- Keeps the windings of a small motor off its steel core. One goes on each end and lines half the depth of the slots: 400 a year.
- Core, measured from its axis and end face: 11.9 mm tall, 60.6 mm bore, twelve teeth 5 mm wide. The tooth shoes are 12.6 mm wide, with their backs 31.3 mm from the axis. The slots end at a yoke of 76.8 mm bore.
- Windings: twelve turns of 1 mm wire per tooth, starting 32.3 mm from the axis and building up 3.2 mm over the end. No turn may slip into the bore.
- Room: 5 mm above the end face, and within 79.4 mm diameter, where a ledge surrounds it.
- Conditions: 16.8 V at most; −20 °C in store, about 70 °C and damp in use; potted in epoxy.

Twelve thin-walled pockets on one plate suit sintered nylon, which needs no supports and bears the 70 °C of the coils. At 16.8 V the wall guards against scraped enamel rather than voltage, so 0.8 mm is enough.

The liners reach 5.75 mm into the core. Two opposed insulators therefore stop 0.4 mm short of each other and both seat on the end faces.

Nylon grows more than steel when warm and damp. The liners have 0.2 mm of play at the teeth, which keep the part centred, and 0.35 mm at the yoke, where an estimated 0.3 mm of growth collects.

The end plate is 1.3 mm thick and 79 mm across, to pass the ledge. On each shoe stands a fence, 1.2 mm thick and 3.2 mm high. It matches the build of the coil and keeps the end turns out of the bore.

The model, in CadQuery:

```python
"""Slot insulator."""

import cadquery as cq

SLOTS, STATOR_BORE, YOKE_BORE, STATOR_D = 12, 60.6, 76.8, 81
SHEET, SHEETS = 0.35, 34
STACK = SHEET * SHEETS
TOOTH_WIDTH = 5
SHOE_WIDTH = 12.6
SHOE_BACK = 31.3
SHOE_DEPTH = 3
LINER, LINER_PLAY, FENCE, END_PLATE, END_PLATE_D = 0.8, 0.2, 1.2, 1.3, 79
YOKE_PLAY = 0.35  # behind the liners: warm and damp, the nylon ring outgrows the yoke by 0.3 a side, while the teeth keep it centred
COIL_BUILD = 3.2
COIL_FROM = SHOE_BACK + LINER_PLAY + LINER


def iron(height, grow=0.0, yoke_grow=0.0):
    """The stator's teeth, shoes and yoke, grown by so much into the slots."""
    back = SHOE_BACK + grow
    tooth_end = (YOKE_BORE + STATOR_D) / 4
    shoe_depth = SHOE_DEPTH + grow
    yoke = cq.Workplane("XY").circle(STATOR_D / 2).circle(YOKE_BORE / 2 - yoke_grow).extrude(height)
    teeth = (
        cq.Workplane("XY")
        .polarArray((back + tooth_end) / 2, 0, 360, SLOTS)
        .rect(tooth_end - back, TOOTH_WIDTH + 2 * grow)
        .extrude(height)
    )
    shoes = (
        cq.Workplane("XY")
        .polarArray(back - shoe_depth / 2, 0, 360, SLOTS)
        .rect(shoe_depth, SHOE_WIDTH)
        .extrude(height)
    )
    bore = cq.Workplane("XY").circle(STATOR_BORE / 2).extrude(height)
    return yoke.union(teeth).union(shoes).cut(bore)


def make_slot_insulator():
    """Lines half the depth of each slot and covers one end of the stack, which lies below z = 0."""
    depth = LINER_PLAY - STACK / 2
    plate = iron(END_PLATE, LINER_PLAY + LINER, YOKE_PLAY + LINER)
    liners = iron(depth, LINER_PLAY + LINER, YOKE_PLAY + LINER).cut(iron(depth, LINER_PLAY, YOKE_PLAY))
    outline = cq.Workplane("XY", origin=(0, 0, depth)).circle(END_PLATE_D / 2).extrude(END_PLATE - depth)
    # A fence on each shoe keeps the end turns out of the bore
    fences = (
        cq.Workplane("XY", origin=(0, 0, END_PLATE))
        .polarArray(COIL_FROM - FENCE / 2, 0, 360, SLOTS)
        .rect(FENCE, SHOE_WIDTH)
        .extrude(COIL_BUILD)
    )
    return plate.union(liners).intersect(outline).union(fences)


result = make_slot_insulator()
```
